The lower arm carries a heavy robot's forearm. Positions count from shoulder axis and mid-plane, arm upright. A reducer bolts to its far side at 168 mm: Ø120 pilot, 18 M16 on Ø270. On the near side it holds a 150 × 190 × 20 roller bearing, from 130 to 150 mm, and a Ø160 seal lip; both sit in the link rod's crank, which has a reducer of its own. At 1,250 mm up, two 80 × 140 × 28.25 taper bearings, backs 58 mm out, take 97 kN along the arm and 13 kN across it, between cheeks 152 mm apart. A balancer pulls with 35 kN on a Ø40 stud, 223 mm behind, 57 below and 200 to the far side. Link-rod eyes, with their forks of 70 mm radius, come to 119 mm behind, near heights 495 and 755. Crash buffers press with 180 kN at 205 and 232 mm radius, and 160 kN at 250. Six cables, up to Ø11, run up to the elbow. Quantity: 60 a year; damp halls.

Six cables must pass and the arm should be light for its stiffness, so it is a hollow ductile-iron casting, made on its side round cores. At 60 a year sand moulds suit it. The seats of bearings, seal, reducer, stud and hatch cover are machined and the rest is painted.

The box has 28 mm walls. It is 191 mm deep over most of its length, and tapers from 208 mm wide at the shoulder to about 135 at the elbow. Two hollows in its back make room for the rod's eyes. At the lower one the depth is 164 mm; there 13 kN at 0.80 m gives 10.4 kN m, about 16 MPa; the 97 kN, 64 mm off the section's middle, adds at most about 15.

The shoulder hub is Ø350, to hold the M16 circle. The roller bearing's inner ring slides on its journal, so that it doesn't fight the reducer over the arm's place. The elbow is 144 mm wide, 4 mm clear of each cheek.

Lugs and a horn on the hub, and the arm's own back, take the buffers; one lug holds the balancer's stud. A 76 × 112 mm opening in the back gives access to the cables.

The part in FreeCAD (millimetres):

```python
"""Lower arm."""

import math
import FreeCAD as App
import Part
from FreeCAD import Vector


def plane(origin, x_dir, z_dir):
    return App.Placement(origin, App.Rotation(x_dir, z_dir.cross(x_dir), z_dir, "ZXY"))


ARM = 1250  # shoulder to elbow, and eye to eye on the rod
STOCK = 3  # machining stock on castings
DRAFT = 1.5
FIT = 0.04  # the journal is half of this under the roller bearing's bore
PITCH = {3: 0.5, 4: 0.7, 5: 0.8, 6: 1, 8: 1.25, 10: 1.5, 12: 1.75, 16: 2, 20: 2.5}
TAP_DRILL = {3: 2.5, 4: 3.3, 5: 4.2, 6: 5, 8: 6.8, 10: 8.5, 12: 10.2, 16: 14, 20: 17.5}
CLAMP_MOUTH = (15, 5)
PLUG = 12
PLUG_PITCH = 1.5
PORT_THREAD = 16
ZERO_PIN = 10  # each axis is mastered by a pin or gauge in reamed holes on both of its links
SMALL_ENTRY = (38, 30, 56)
NEAR = plane(Vector(0, 0, 0), Vector(1, 0, 0), Vector(0, -1, 0))  # x forward, y up, z toward the near side
FAR = plane(Vector(0, 0, 0), Vector(1, 0, 0), Vector(0, 1, 0))  # x forward, y down
AHEAD = plane(Vector(0, 0, 0), Vector(0, 1, 0), Vector(1, 0, 0))  # x toward the far side, y up, z forward


def placed(frame, shape):
    return shape.transformed(frame.toMatrix())


def shifted(frame, x=0, y=0, z=0):
    return App.Placement(frame.Base + Vector(x, y, z), frame.Rotation)


def polar(radius, angle):
    return radius * math.cos(math.radians(angle)), radius * math.sin(math.radians(angle))


def radial(frame, angle, station):
    """A frame on another's axis whose z points outward at an angle, and whose x lies along that axis."""
    u, v = polar(1, angle)
    return plane(frame.multVec(Vector(0, 0, station)), frame.Rotation.multVec(Vector(0, 0, 1)), frame.Rotation.multVec(Vector(u, v, 0)))


def ring(circle, count, first=0, centre=(0, 0)):
    """The places of a bolt circle."""
    return [(centre[0] + u, centre[1] + v) for u, v in (polar(circle / 2, first + 360 * k / count) for k in range(count))]


def corners(u, v, centre=(0, 0)):
    return [(centre[0] + a * u, centre[1] + b * v) for a, b in ((1, 1), (-1, 1), (-1, -1), (1, -1))]


LEAD_IN = 1


def outline(points):
    """A face from corners (x, y) or (x, y, radius)."""
    spots = []
    for k, p in enumerate(points):
        corner = Vector(p[0], p[1], 0)
        if len(p) < 3 or not p[2]:
            spots.append([corner])
            continue
        q, s = points[k - 1], points[(k + 1) % len(points)]
        back = (Vector(q[0], q[1], 0) - corner).normalize()
        ahead = (Vector(s[0], s[1], 0) - corner).normalize()
        inward = (back + ahead).normalize()
        half = back.getAngle(ahead) / 2
        reach = p[2] / math.tan(half)
        spots.append([corner + back * reach, corner + inward * (p[2] / math.sin(half) - p[2]), corner + ahead * reach])
    edges = []
    for k, spot in enumerate(spots):
        edges.append(Part.LineSegment(spots[k - 1][-1], spot[0]).toShape())
        if len(spot) == 3:
            edges.append(Part.Arc(*spot).toShape())
    return Part.Face(Part.Wire(edges))


def spun(points):
    """The solid that an outline of (radius, z) or (radius, z, fillet) makes about z."""
    return placed(NEAR, outline(points)).revolve(Vector(0, 0, 0), Vector(0, 0, 1), 360)


def drill_depth(d, depth, kind):
    return depth + 3 * PITCH[d] if kind == "tapped" else depth


def holes(frame, at, way, places, d, depth, kind="drilled"):
    """Holes that enter at a station of a frame and run its way (+1 or -1)."""
    # kind: drilled, pointed, reamed, reamed blind, tapped, tapped through, or port
    r, z = d / 2, at
    points = [(0, z - way * 0.2), (r, z - way * 0.2), (r, z + way * depth)]
    if kind == "tapped":
        core = TAP_DRILL[d] / 2
        points += [(core, z + way * depth), (core, z + way * drill_depth(d, depth, kind))]
    if kind == "port" and depth > PORT_THREAD + 5:
        # A port through a thick wall is tapped only at its mouth.
        core, step = r - PLUG_PITCH / 2, z + way * PORT_THREAD
        points[2:] = [(r, step), (core, step), (core, z + way * depth)]
    if kind == "reamed blind":
        points += [(r - 0.15, z + way * depth), (r - 0.15, z + way * (depth + 0.5))]
    point = 0.6 * points[-1][0] if kind in ("pointed", "reamed blind") else 0
    points.append((0, points[-1][1] + way * point))
    solid = spun(points)
    return [placed(frame, solid.translated(Vector(u, v, 0))) for u, v in places]


def seat(frame, mouth, floor, d, places=((0, 0),), boss=0, rim=None):
    """A round machined face, bore or spigot, cut from the station mouth down to floor. boss stays standing; rim is where the lead-in lies."""
    r, inner, out = d / 2, boss / 2, math.copysign(1, mouth - floor)
    points = [(inner, floor), (r, floor), (r, mouth), (inner, mouth)]
    if rim is not None and boss:
        points[3:] = [(inner - LEAD_IN, mouth), (inner - LEAD_IN, rim), (inner, rim - out * LEAD_IN)]
    elif rim is not None:
        points[2:3] = [(r, rim - out * LEAD_IN), (r + LEAD_IN, rim), (r + LEAD_IN, mouth)]
    solid = spun(points)
    return [placed(frame, solid.translated(Vector(u, v, 0))) for u, v in places]


def clamp_mouths(frame, face, way, places, d=CLAMP_MOUTH[0]):
    """Counterbores that sink the fixture's screws below a face."""
    return holes(frame, face, way, places, d, CLAMP_MOUTH[1], "pointed")


def zero_hole(frame, at, way, place=(0, 0)):
    return holes(frame, at, way, [place], ZERO_PIN, 12, "reamed blind")


def entry_taps(frame, face, way, entry):
    """The threads for a cable gland that stands round a frame's axis."""
    return holes(frame, face, way, corners(entry[1], entry[1]), 6, 10, "tapped")


def rod(frame, d, z0, z1, place=(0, 0)):
    """A plain cylinder along a frame's axis."""
    return placed(frame, Part.makeCylinder(d / 2, abs(z1 - z0), Vector(place[0], place[1], min(z0, z1))))


def oblong(u0, u1, v0, v1, radius):
    return outline([(u0, v0, radius), (u1, v0, radius), (u1, v1, radius), (u0, v1, radius)])


def about(centre, u, v, radius):
    return oblong(centre[0] - u, centre[0] + u, centre[1] - v, centre[1] + v, radius)


def disc(d, centre=(0, 0)):
    return Part.Face(Part.Wire([Part.makeCircle(d / 2, Vector(centre[0], centre[1], 0))]))


def slab(frame, face, z0, z1, edge=0):
    """A face drawn out from station z0 to z1, its edges rounded."""
    solid = face.translated(Vector(0, 0, z0)).extrude(Vector(0, 0, z1 - z0))
    if edge:
        solid = solid.makeFillet(edge, [e for e in solid.Edges if min(abs(e.CenterOfMass.z - z) for z in (z0, z1)) < 0.01])
    return placed(frame, solid)


def barrel(frame, points):
    """A cast body of revolution from corners (radius, station) or (radius, station, fillet)."""
    return placed(frame, spun(points))


def spline(points, start, end):
    """The cubic spline that passes points at the parameters 0, 1, 2 and so on, with the given derivatives at its ends."""
    last = len(points) - 1
    second, second_last = points[0] + start * (1 / 3), points[-1] - end * (1 / 3)
    rest = [p * 6 for p in points[1:-1]]
    rest[0] = rest[0] - second * 1.5
    rest[-1] = rest[-1] - second_last * 1.5
    diagonal = [3.5] + [4.0] * (last - 3) + [3.5]
    for i in range(1, len(rest)):
        rest[i] = rest[i] - rest[i - 1] * (1 / diagonal[i - 1])
        diagonal[i] -= 1 / diagonal[i - 1]
    rest[-1] = rest[-1] * (1 / diagonal[-1])
    for i in range(len(rest) - 2, -1, -1):
        rest[i] = (rest[i] - rest[i + 1]) * (1 / diagonal[i])
    curve = Part.BSplineCurve()
    curve.buildFromPolesMultsKnots(
        [points[0], second] + rest + [second_last, points[-1]],
        [4] + [1] * (last - 1) + [4],
        [float(k) for k in range(last + 1)],
        False,
        3,
    )
    return curve.toShape()


def section(x, y0, y1, z0, z1, n, slope):
    """The outline across X at x. n: 2 an ellipse, 6 nearly square. Both halves lean in from the middle by slope, the draft."""
    y, half, mid, edges = (y0 + y1) / 2, (y1 - y0) / 2, (z0 + z1) / 2, []
    for high in (z1 - mid, z0 - mid):
        lean = slope * abs(high)
        fine = []
        for k in range(401):
            t = k * math.pi / 400
            rise = abs(math.sin(t)) ** (2 / n) if 0 < k < 400 else 0
            across = math.copysign(abs(math.cos(t)) ** (2 / n), math.cos(t))
            fine.append(Vector(x, y + (half - lean * rise) * across, mid + high * rise))
        run = [0]
        for a, b in zip(fine, fine[1:]):
            run.append(run[-1] + (b - a).Length)
        points, i = [fine[0]], 0
        for k in range(1, 16):
            s = run[-1] * k / 16
            while run[i + 1] <= s:
                i += 1
            points.append(fine[i] + (fine[i + 1] - fine[i]) * ((s - run[i]) / (run[i + 1] - run[i])))
        points.append(fine[-1])
        start, end = [Vector(0, -lean, way * high).normalize() * (run[-1] / 16) for way in (1, -1)]
        edges.append(spline(points, start, end))
    return Part.Wire(edges)


def even(rows, count):
    """Rows at even steps, on curves that pass through the given ones and never overshoot them."""
    steps = [b[0] - a[0] for a, b in zip(rows, rows[1:])]
    rates = [[(v - u) / h for u, v in zip(a, b)] for a, b, h in zip(rows, rows[1:], steps)]
    slopes = [rates[0], *([2 * p * q / (p + q) if p * q > 0 else 0 for p, q in zip(a, b)] for a, b in zip(rates, rates[1:])), rates[-1]]
    out = []
    for i in range(count):
        s, k = i * sum(steps) / (count - 1), 0
        while k < len(steps) - 1 and s > steps[k]:
            s, k = s - steps[k], k + 1
        t, h = s / steps[k], steps[k]
        out.append([(1 + 2 * t) * (1 - t) ** 2 * a + t * (1 - t) ** 2 * h * p + t * t * (3 - 2 * t) * b + t * t * (t - 1) * h * q for a, b, p, q in zip(rows[k], rows[k + 1], slopes[k], slopes[k + 1])])
    return out


def body(frame, rows, n, count, wall=0):
    """A smooth solid along the frame's x through rows (x, y0, y1, z0, z1). With wall: the room inside it."""
    slope = math.tan(math.radians(DRAFT))
    wires = [section(x, y0 + wall, y1 - wall, z0 + wall, z1 - wall, n, slope) for x, y0, y1, z0, z1 in even(rows, count)]
    return placed(frame, Part.makeLoft(wires, True, False, False, 8))


def fused(pieces):
    whole = pieces[0]
    for piece in pieces[1:]:
        whole = whole.fuse(piece)
    return whole.removeSplitter()


STOP_HOLE_CIRCLE = 510
LINK_Y = 42
HORN_ANGLE = 282
HORN_R = 292
HORN_HALF = 38
HEEL_V = -102
ARM_ZERO = polar(STOP_HOLE_CIRCLE / 2, 82.5)
HUB_D, HUB_FACE, HUB_NEAR, HUB_PILOT = 350, 168, 108, 120
HUB_SCREWS = ring(270, 18, 10)
CRANK_BEARING, CRANK_SEAL = (150, 190, 20), (160, 190, 15)
CRANK_IN, CRANK_BEARING_Y, FLOAT = 114, 130, 1  # the inner ring slides on the arm's journal, so that the two reducers alone place arm and crank; their ground seats keep them within 0.06 of one line
JOURNAL_END = CRANK_BEARING_Y + CRANK_BEARING[2] - FLOAT
ARM_WALL, ARM_BACK, ARM_FRONT = 28, -45, 146
ARM_ROWS = [(z, x0, x1, -w, w) for z, x0, x1, w in (
    (40, ARM_BACK, ARM_FRONT, 104), (230, ARM_BACK, ARM_FRONT, 104), (365, ARM_BACK, ARM_FRONT, 102), (446, -18, ARM_FRONT, 100), (545, ARM_BACK, ARM_FRONT, 97), (700, ARM_BACK, ARM_FRONT, 91),
    (772, -18, ARM_FRONT, 87), (845, ARM_BACK, ARM_FRONT, 82), (960, ARM_BACK, ARM_FRONT, 73), (1060, ARM_BACK, ARM_FRONT, 69), (1150, ARM_BACK, 122, 68), (1250, -50, 94, 67))]
ARM_FRAME = plane(Vector(0, 0, 0), Vector(0, 0, 1), Vector(0, 1, 0))
ELBOW_D, ELBOW_HALF = 200, 72
ELBOW_BEARING, ELBOW_BEARING_OUT = (80, 140, 28.25), 58  # taper roller 30216
HATCH_Z, HATCH_X, HATCH, HATCH_OPENING = 626, -50, (64, 83), (38, 56)
HATCH_SCREWS = corners(52, 70, (0, HATCH_Z))
BALANCER_PIN, BALANCER_LUG, STUD_D, STUD_SEAT = (-223, -57), (76, 178), 40, 110
CABLE_IN, CABLE_IN_Y, CABLE_OUT = 245, 42, (52, 990)
ARM_ENTRIES = [(radial(NEAR, CABLE_IN, -CABLE_IN_Y), HUB_D / 2 + 4), (shifted(FAR, CABLE_OUT[0], 0, CABLE_OUT[1]), 78)]  # the frame and the face of each gland's pad
STOP_LUG, STOP_LUG_OUT = (-30, 50, 186, 270, 8), 222  # meets the crash buffer at 232 mm radius
LANDING, LANDING_HALF, LANDING_HIGH = 314, 22, 7  # pads on the arm's back and under the elbow's lever face each other so far from the elbow
ARM_BOSS, ARM_PAD, ARM_PAD_TOP = (84, (12, 368)), [(-10, 298), (44, 298)], 107  # for a dress pack's clamp
ARM_FAR = [
    seat(NEAR, -HUB_FACE - 10, -HUB_FACE, 346),
    seat(NEAR, -HUB_FACE - 10, 44 - HUB_FACE, HUB_PILOT, rim=-HUB_FACE),
    seat(NEAR, -BALANCER_LUG[1] - 10, -BALANCER_LUG[1], 100, [BALANCER_PIN]),
    seat(NEAR, -BALANCER_LUG[1] - 10, -STUD_SEAT, STUD_D, [BALANCER_PIN], rim=-BALANCER_LUG[1]),
    seat(NEAR, -ELBOW_HALF - 10, -ELBOW_HALF, 164, [(0, ARM)]),
    seat(NEAR, -ELBOW_HALF - 10, ELBOW_BEARING[2] - ELBOW_BEARING_OUT, ELBOW_BEARING[1], [(0, ARM)], rim=-ELBOW_HALF),
]
ARM_NEAR = [
    seat(NEAR, JOURNAL_END + 10, JOURNAL_END, 180),
    seat(NEAR, JOURNAL_END + 10, CRANK_BEARING_Y - FLOAT, 196, boss=CRANK_BEARING[0] - FIT / 2, rim=JOURNAL_END),
    seat(NEAR, JOURNAL_END + 10, CRANK_IN - 3, 196, boss=CRANK_SEAL[0], rim=CRANK_BEARING_Y - FLOAT),
    seat(NEAR, ELBOW_HALF + 10, ELBOW_HALF, 164, [(0, ARM)]),
    seat(NEAR, ELBOW_HALF + 10, ELBOW_BEARING_OUT - ELBOW_BEARING[2], ELBOW_BEARING[1], [(0, ARM)], rim=ELBOW_HALF),
]
CLAMP_PLACES = [HUB_SCREWS[k] for k in (7, 8, 9, 10, 13, 14, 15, 16)]
ARM_CLAMPS = holes(NEAR, HUB_NEAR, -1, CLAMP_PLACES, PLUG, 30, "port")  # take the fixture's screws, then plugs
ARM_MOUTHS = clamp_mouths(NEAR, -HUB_FACE, 1, CLAMP_PLACES, 20)
ARM_HATCH = [slab(AHEAD, about((0, HATCH_Z), HATCH[0] + 10, HATCH[1] + 10, 12), HATCH_X - 10, HATCH_X)]
ARM_HOLES = [
    holes(NEAR, -HUB_FACE, 1, HUB_SCREWS, 16, 38, "tapped through"),
    holes(NEAR, -BALANCER_LUG[0], -1, [BALANCER_PIN], STUD_D + 10, STUD_SEAT - BALANCER_LUG[0], "pointed"),
    holes(AHEAD, HATCH_X, 1, HATCH_SCREWS, 6, 12, "tapped"),
    *[entry_taps(frame, face, -1, SMALL_ENTRY) for frame, face in ARM_ENTRIES],
    holes(NEAR, ARM_PAD_TOP, -1, ARM_PAD, 10, 16, "tapped"),
    zero_hole(NEAR, -STOP_LUG_OUT, 1, ARM_ZERO),
    ARM_CLAMPS,
]


def arm_skin():
    lug = outline([(-120, HEEL_V), (BALANCER_PIN[0] - 42, HEEL_V, 24), (BALANCER_PIN[0] - 58, BALANCER_PIN[1] + 30, 44), (-150, 70)])
    horn = outline([(HUB_D / 2 - 20, 0), (HORN_R, 0, 6), (HORN_R - 3, 32, 14), (HUB_D / 2 - 58, 110)]).rotated(Vector(0, 0, 0), Vector(0, 0, 1), HORN_ANGLE)
    land, journal, shoulder = CRANK_SEAL[0] / 2 + STOCK, CRANK_BEARING[0] / 2 + STOCK, CRANK_BEARING_Y - FLOAT + STOCK
    top = shifted(NEAR, z=ARM)
    return fused([
        body(ARM_FRAME, ARM_ROWS, 7, 40),
        barrel(NEAR, [(0, -HUB_FACE - STOCK), (HUB_D / 2 - 5, -HUB_FACE - STOCK), (HUB_D / 2, 0), (HUB_D / 2 - 3, HUB_NEAR, 10), (land + 1, HUB_NEAR), (land, shoulder), (journal + 1, shoulder), (journal, JOURNAL_END + STOCK), (0, JOURNAL_END + STOCK)]),
        barrel(top, [(0, -ELBOW_HALF - STOCK), (79, -ELBOW_HALF - STOCK), (81, 1 - ELBOW_HALF), (ELBOW_D / 2 - 2, 1 - ELBOW_HALF, 6), (ELBOW_D / 2, 0), (ELBOW_D / 2 - 2, ELBOW_HALF - 1, 6), (81, ELBOW_HALF - 1), (79, ELBOW_HALF + STOCK), (0, ELBOW_HALF + STOCK)]),
        slab(AHEAD, about((0, HATCH_Z), HATCH[0], HATCH[1], 14), HATCH_X - STOCK, HATCH_X + 30),
        slab(NEAR, lug, 6 - HUB_FACE, -BALANCER_LUG[0], 6),
        rod(NEAR, 70, -BALANCER_LUG[1] - STOCK, -BALANCER_LUG[0] - 10, BALANCER_PIN),
        slab(NEAR, oblong(*STOP_LUG), -STOP_LUG_OUT, -88, 4),
        slab(NEAR, oblong(STOP_LUG[0] + 12, STOP_LUG[1] - 12, HUB_D / 2 - 20, STOP_LUG[2] + 10, 0), 8 - HUB_FACE, -90),  # ties it to the hub
        slab(NEAR, horn, LINK_Y - HORN_HALF, LINK_Y + HORN_HALF, 5),
        *[slab(frame, about((0, 0), SMALL_ENTRY[0] + 3, SMALL_ENTRY[0] + 3, 10), face - 22, face) for frame, face in ARM_ENTRIES],
        slab(AHEAD, about((0, ARM - LANDING), 30, LANDING_HALF, 8), ARM_BACK - LANDING_HIGH, ARM_BACK + 14, 3),
        slab(NEAR, disc(*ARM_BOSS), 84, ARM_PAD_TOP, 3),
        *[slab(NEAR, disc(32, place), 84, ARM_PAD_TOP, 2) for place in ARM_PAD],
    ])


def arm_rooms():
    seat_r, land = ELBOW_BEARING[1] / 2 - STOCK, ELBOW_BEARING_OUT - ELBOW_BEARING[2] + STOCK
    return fused([
        body(ARM_FRAME, [(70, *ARM_ROWS[0][1:]), *ARM_ROWS[1:-1]], 5, 34, ARM_WALL),
        barrel(NEAR, [(0, -HUB_FACE - 40), (HUB_PILOT / 2 - STOCK, -HUB_FACE - 40), (HUB_PILOT / 2 - STOCK, 38 - HUB_FACE), (HUB_D / 2 - ARM_WALL - 2, 38 - HUB_FACE, 6), (HUB_D / 2 - ARM_WALL - 2, HUB_NEAR - 24, 6), (56, HUB_NEAR - 24, 6), (54, JOURNAL_END - 20, 10), (0, JOURNAL_END - 20)]),
        slab(AHEAD, about((0, HATCH_Z), HATCH_OPENING[0], HATCH_OPENING[1], 24), HATCH_X - 40, 10),
        *[rod(frame, SMALL_ENTRY[2], face - 58, face + 30) for frame, face in ARM_ENTRIES],
        rod(NEAR, STUD_D - 2 * STOCK, -BALANCER_LUG[1] - 10, 5 - BALANCER_LUG[0], BALANCER_PIN),
        barrel(shifted(NEAR, z=ARM), [(0, -120), (seat_r, -120), (seat_r, -land), (seat_r - 4, -land), (seat_r - 4, land), (seat_r, land), (seat_r, 120), (0, 120)]),
    ])


arm = arm_skin().cut(arm_rooms())
for tools in [*ARM_FAR, *ARM_NEAR, ARM_HATCH, ARM_MOUTHS, *ARM_HOLES]:
    arm = arm.cut(tools)

result = arm.removeSplitter()
Part.show(result)
```
